Needed 3,000 times a year, this piece carries the drive of a bench mixer and sinks 1.5 mm when the head is pressed; a hand on the head's edge can load one bearing with about 165 N. From the motor's axis it holds a motor with a 22 mm pilot and M3 screws at (±15.5,±15.5), and three bearings, 15 mm across and 5 wide, at (±26,25) and (0,−36), whose centres must match those of a second plate above. Sprung blocks of 20 x 10 mm are bolted under it at (±48,−45) by M4 screws 11 mm apart. A 5 mm shoulder screw at (0,42) limits its rise above a lifting coil 12 mm across, and an M3 adjusting screw, locked by a nut on top, is threaded through the plate at (0,−58). Fixed blocks of 20 x 10 mm stand at (±48,28) and must not be touched.

Bearing centres decide this part. It is laser cut from 6 mm aluminium, and all bearing seats are then machined in one set-up together with the motor's pilot, so the crank centres agree.

Each bearing drops in from above to a 1 mm shoulder round a 13 mm hole. A push on the head therefore presses the rings under it onto metal and not on the bond: 165 N on a single shoulder shears it at 165/(π x 15 x 1) = 3.5 MPa. A push on the head's edge also lifts the bearings on the far side, which only the bond holds; even 165 N would shear it at just 165/(π x 15 x 5) = 0.7 MPa.

The outline follows the loads. Two ears reach the sprung blocks, and a 16 mm wide tongue runs back to the lifting coil and forward to the adjusting screw. Beside the fixed blocks the plate is 73 mm wide, which leaves 1.5 mm a side. The shoulder screw has a 6.5 mm hole, so it never guides the plate against its springs.

CAD program (OpenSCAD, mm):

```openscad
// Motor plate. The bearings go in from above, so that a push on the head bears on the shoulders.

$fn = 96;

LENGTH = 266;
TOUCH_AT = [0, -5];
AXIS_Y = 53;
PLATE_T = 6;
IDLERS = [[-26, 25], [26, 25], [0, -36]];
RACE = 15;
RACE_W = 5;
SHOULDER_HOLE = 13;
BOND = 0.02;
PILOT_D = 22;
MOTOR_HOLES = [for (x = [-15.5, 15.5], y = [-15.5, 15.5]) [x, y]];
LEAF_X = 48;
LEAF_FRONT = -45;
BLOCK = [20, 10];
BLOCK_HOLES = [[-5.5, 0], [5.5, 0]];
STOP_Y = 42;
STOP_HOLE = 6.5;
EAR_HOLES = [for (x = [-LEAF_X, LEAF_X], hole = BLOCK_HOLES) [x + hole[0], LEAF_FRONT]];
eps = 0.01;

// Rounds the inner corners, then the outer ones.
module rounded(r) {
    offset(r = r) offset(delta = -r)
        offset(r = -r) offset(delta = r)
            children();
}

module strip(half, front, rear) {
    translate([-half, front]) square([2 * half, rear - front]);
}

module plain_outline() {
    idler = IDLERS[1];
    edge = RACE / 2 + 3;
    ear = LEAF_FRONT + BLOCK[1] / 2;
    strip(idler[0] + edge, ear - 1, idler[1] + edge);
    strip(LEAF_X + BLOCK[0] / 2, ear - 14, ear);
    strip(8, TOUCH_AT[1] - AXIS_Y - 6, STOP_Y + 7.5);
}

// Large radii at the rear, small ones around the ears and the nose.
module motor_plate_outline() {
    intersection() {
        rounded(5) plain_outline();
        strip(LENGTH, 0, LENGTH);
    }
    intersection() {
        rounded(1.5) plain_outline();
        strip(LENGTH, -LENGTH, eps);
    }
}

module holes(places, d) {
    for (p = places)
        translate([p[0], p[1], -eps])
            cylinder(d = d, h = PLATE_T + 2 * eps);
}

difference() {
    linear_extrude(PLATE_T) motor_plate_outline();

    holes([[0, 0]], PILOT_D + 0.1);
    holes(MOTOR_HOLES, 3.4);
    holes(EAR_HOLES, 4.5);
    holes([[0, STOP_Y]], STOP_HOLE);
    holes([[TOUCH_AT[0], TOUCH_AT[1] - AXIS_Y]], 3);  // tapped M3, drawn at its full 3 mm

    // bearing seats
    holes(IDLERS, SHOULDER_HOLE);
    for (p = IDLERS)
        translate([p[0], p[1], PLATE_T - RACE_W])
            cylinder(d = RACE + BOND, h = RACE_W + eps);
}
```
